Background: a powered brace pushes on a mount behind the calf, and the mount's upper end tries to lift off the leg as the knee straightens. A strap across the front, just below the knee, holds it and closes the cuff.

Requirements, with angles from the front by the inner side:
- The strap's middle lies 50 mm below the knee's axis at the sides and 40 mm at the front, on a cuff of 62 mm radius.
- It pulls against a steel loop centred at 45°, with 3 mm bars 17 mm apart and 43 mm of opening.
- Its fixed end is on the outer side. Bellows cover the cuff from 124° round the back to 236°, and the strap must keep off that.
- Lift of up to 120 N, if this strap takes it all.
- Adjustable by 60 mm, with one hand, by an older wearer.
- 20 a year.

One-handed closing over a 60 mm range suits hook-and-loop webbing that runs through the loop and folds back on itself. It is 38 mm wide, which leaves 5 mm of play in the loop, and is simply cut to length.

The fixed end is sewn on at about 240°, ahead of the bellows. From there the strap crosses the front to the loop, about 170 mm, and lies back for 140 mm.

Letting it out by 70 mm leaves 70 mm folded back. The first 16 mm of that slopes down from the loop's bar, so 54 mm of hooks still hold. A 120 N lift puts 60 N in each side of the ring. At the loop the strap's two layers share that, so the hooks hold 30 N, and 30 N over 54 × 38 mm is 0.015 N/mm² of shear, a light load for this tape.

CAD program (CadQuery, mm):

```python
"""Calf strap."""

import math
import cadquery as cq

CALF = (65, 0.055)  # radius, taper
CLOTH = 1
EASE = 0.6
STRAP_WIDTH = 38
FOLD_RAMP = 16
LAP = CLOTH + EASE
LOOP_BAR = 3
LOOP_SPAN = 17
TAIL = 140  # lets each strap out by 70 mm: calves to 420, thighs to 580
CALF_STRAP = (CALF, -50, 0, -0.17, 45, 214)  # limb, z, side_rise, back_rise, loop_at, start; start is a length from the loop


def ramp(x, start, end):
    t = min(max((x - start) / (end - start), 0), 1)
    return t * t * (3 - 2 * t)


def steps(start, end, step):
    count = max(round(abs(end - start) / step), 1)
    return [start + (end - start) * k / count for k in range(count + 1)]


def running(amounts):
    """The sums so far, from 0."""
    run = [0.0]
    for amount in amounts:
        run.append(run[-1] + amount)
    return run


def reached(run, s):
    """How many of the running sums are no more than s."""
    return sum(1 for r in run if r <= s)


def cone(limb):
    """A surface round a limb is given by how far it reaches in each direction, at each height."""
    radius, taper = limb
    return lambda angle, z: radius + taper * z


def facing(surface, angle, z):
    return cq.Vector(math.sin(math.radians(angle)), -math.cos(math.radians(angle)), surface(angle, z - 0.5) - surface(angle, z + 0.5)).normalized()


def spot(surface, angle, z, lift=0):
    """The point of a surface that faces that way at that height, lifted off it."""
    s, c = math.sin(math.radians(angle)), math.cos(math.radians(angle))
    out, aside = surface(angle, z), (surface(angle + 0.05, z) - surface(angle - 0.05, z)) / math.radians(0.1)
    return cq.Vector(out * s + aside * c, aside * s - out * c, z) + facing(surface, angle, z) * lift


def thinned(rows, step=9, turn=9):
    """As many of the rows as the edges' length and turning call for."""
    moves = [[q[k] - p[k] for k in (0, 1)] for p, q in zip(rows, rows[1:])]
    run = running(max(m.Length / step + math.degrees(n.getAngle(m)) / turn for m, n in zip(now, before)) for now, before in zip(moves, moves[:1] + moves))
    return [rows[k] for k in sorted({min(reached(run, s - 1e-9), len(rows) - 1) for s in steps(0, run[-1], 1)})]


def normals(rows):
    middles = [(a + b) / 2 for a, b in rows]
    ways = [(q - p).normalized() for p, q in zip(middles, middles[1:])]
    return [(p + q).cross(b - a).normalized() for (a, b), p, q in zip(rows, ways[:1] + ways, ways + ways[-1:])]


def rails(rows, run, lift=0):
    """The two edges through the rows, lifted off the middle surface."""
    return [cq.Edge.makeSpline([row[k] + n * lift for row, n in zip(rows, normals(rows))], parameters=run) for k in (0, 1)]


def cloth(rows, thickness):
    """The solid of one thickness through the rows, in panels that end where it has turned by 40 degrees or its curve changes."""
    ways, gaps = normals(rows), [max((c - a).Length, (d - b).Length) for (a, b), (c, d) in zip(rows, rows[1:])]
    run = running(gaps)
    turned = running(math.degrees(m.getAngle(n)) for m, n in zip(ways, ways[1:]))
    seams = sorted({0, *(reached(turned, t) for t in steps(0, turned[-1], 40)[1:-1]), *(k for k in range(1, len(gaps)) if not 0.55 < gaps[k] / gaps[k - 1] < 1.8), len(gaps)})
    edges = rails(rows, run, -thickness / 2) + rails(rows, run, thickness / 2)[::-1]
    corners = [[row[k] + n * (side * thickness / 2) for k, side in ((0, -1), (1, -1), (1, 1), (0, 1))] for row, n in zip(rows, ways)]
    faces = [cq.Face.makeFromWires(cq.Wire.makePolygon(corners[k], close=True)) for k in (0, -1)]
    for first, last in zip(seams, seams[1:]):
        panel = [edge.trim(run[first], run[last]) for edge in edges]
        faces += [cq.Face.makeRuledSurface(a, b) for a, b in zip(panel, panel[1:] + panel[:1])]
    return cq.Solid.makeSolid(cq.Shell.makeShell(faces)).fix()


def strap_run(strap):
    """A strap's way round the leg from one bar of its loop to the other: (length so far, lower edge, upper edge, facing)."""
    limb, middle, side_rise, back_rise, loop_at, _ = strap
    surface, run = cone(limb), []
    for angle in steps(loop_at, loop_at + 360, 0.5):
        low, rise, edges = spot(surface, angle, 0), spot(surface, angle, 1) - spot(surface, angle, 0), []
        for z in (middle - STRAP_WIDTH / 2, middle + STRAP_WIDTH / 2):
            height = (z + side_rise * low.x + back_rise * low.y) / (1 - side_rise * rise.x - back_rise * rise.y)
            edges.append(spot(surface, angle, height, CLOTH / 2))
        run.append((*edges, facing(surface, angle, middle)))
    along = running(((c + d - a - b) / 2).Length for (a, b, _), (c, d, _) in zip(run, run[1:]))
    return [(s, *row) for s, row in zip(along, run) if LOOP_SPAN / 2 - 0.35 <= s <= along[-1] - LOOP_SPAN / 2 + 0.35]


FOLD_OVER, FOLD_CORNER = (LOOP_BAR + CLOTH) / 2 + 0.2, 1.6  # from a bar's axis to the strap's middle; the radius of the fold's two bends


def strap_end(run, length):
    """An end that turns round the bar at the start of the run and lies back on the strap."""
    start, a, b, out = run[0]
    away = (b - a).cross(out).normalized()
    away *= -math.copysign(1, away.dot(run[3][1] - a))
    quarter = [(FOLD_OVER - 0.1 - FOLD_CORNER * (1 - math.sin(t)), FOLD_CORNER * (1 - math.cos(t))) for t in steps(0, math.pi / 2, math.pi / 8)]
    turn = [tuple(p + away * u + out * v for p in (a, b)) for u, v in quarter + [(u, 2 * FOLD_OVER - v) for u, v in quarter[::-1]]]
    lift = lambda s: 2 * FOLD_OVER - (2 * FOLD_OVER - LAP) * ramp(abs(s - start), 2, FOLD_RAMP)
    return turn + [(p + n * lift(s), q + n * lift(s)) for s, p, q, n in run if abs(s - start) <= length]


def strap_rows(strap):
    run, start = strap_run(strap), strap[-1]
    return thinned([row[1:3] for row in run if row[0] >= start] + strap_end(run[::-1], TAIL), step=7)


rows = strap_rows(CALF_STRAP)
thickness = CLOTH

result = cq.Workplane(obj=cloth(rows, thickness))
```
